One of a pair of wheels that grip a tennis ball between them and throw it.
- Rubber tread bonded outside: 80 in diameter, 36 wide.
- Motor: outer rotor 50 in diameter, turning inside the wheel. Its mounting face lies 9 from the tread's middle, on the side away from the motor's foot, with four M3 threads on a 22 circle and an 8 mm centring stub 4.5 high.
- Side plates at 36 either side of the tread's middle.
- Speed up to 8,000 rpm. Slowest shot: 20 km/h, 139 rad/s at the wheel. That ball takes about 3.6 J from the pair for squeezing and speed, and must not stall them.
- Dry outdoor use; 4,000 a year.

The slow shot decides this wheel. At 139 rad/s it has to hold enough energy to pull a squashed ball through, so mass belongs in the rim.

A steel rim of 72 outside, 54 inside and 36 wide weighs 0.5 kg and has 5.1 × 10⁻⁴ kg m². It stores ½ × 5.1 × 10⁻⁴ × 139² = 4.9 J, or 9.8 J for the pair. Aluminium rims would hold 3.4 J, less than the ball takes. At 8,000 rpm the rim's own stress is only about 7 MPa.

The 54 bore clears the rotor by 2 all round, and 72 outside leaves 4 of rubber. A 4 mm web inside the rim rests on the motor's face, so the wheel sits over the motor rather than beyond it.

It is turned from a slug of free-cutting steel. Web seat and 8 mm bore are cut in one chucking, because runout shakes at this speed. Four screw holes are drilled, then it is phosphated.

CAD program (CadQuery, mm):

```python
"""Launch wheel."""

import cadquery as cq

CLEAR = {3: 3.4, 4: 4.5, 5: 5.5}  # ISO 273, medium
RIM_D = 72
RIM_BORE = 54
LAUNCH_W = 36
WEB_T = 4
CHEEK_X = 36
OUTRUNNER_H = 45
OUTRUNNER_SHAFT = 8
OUTRUNNER_BOLTS = 22

SEAT_Z = OUTRUNNER_H - CHEEK_X  # the motor's seat, from the wheel's middle

half, rim, inside, bore = LAUNCH_W / 2, RIM_D / 2, RIM_BORE / 2, OUTRUNNER_SHAFT / 2
wheel = (
    cq.Workplane("XZ")
    .polyline([
        (bore, SEAT_Z),
        (inside, SEAT_Z),
        (inside, 0.5 - half),
        (inside + 0.5, -half),
        (rim, -half),
        (rim, half),
        (inside + 0.5, half),
        (inside, half - 0.5),
        (inside, SEAT_Z + WEB_T),
        (bore, SEAT_Z + WEB_T),
    ])
    .close()
    .revolve(360, (0, 0), (0, 1))
    .copyWorkplane(cq.Workplane("XY", origin=(0, 0, half)))
    .polarArray(OUTRUNNER_BOLTS / 2, 0, 360, 4)
    .hole(CLEAR[3])
)

result = wheel
```
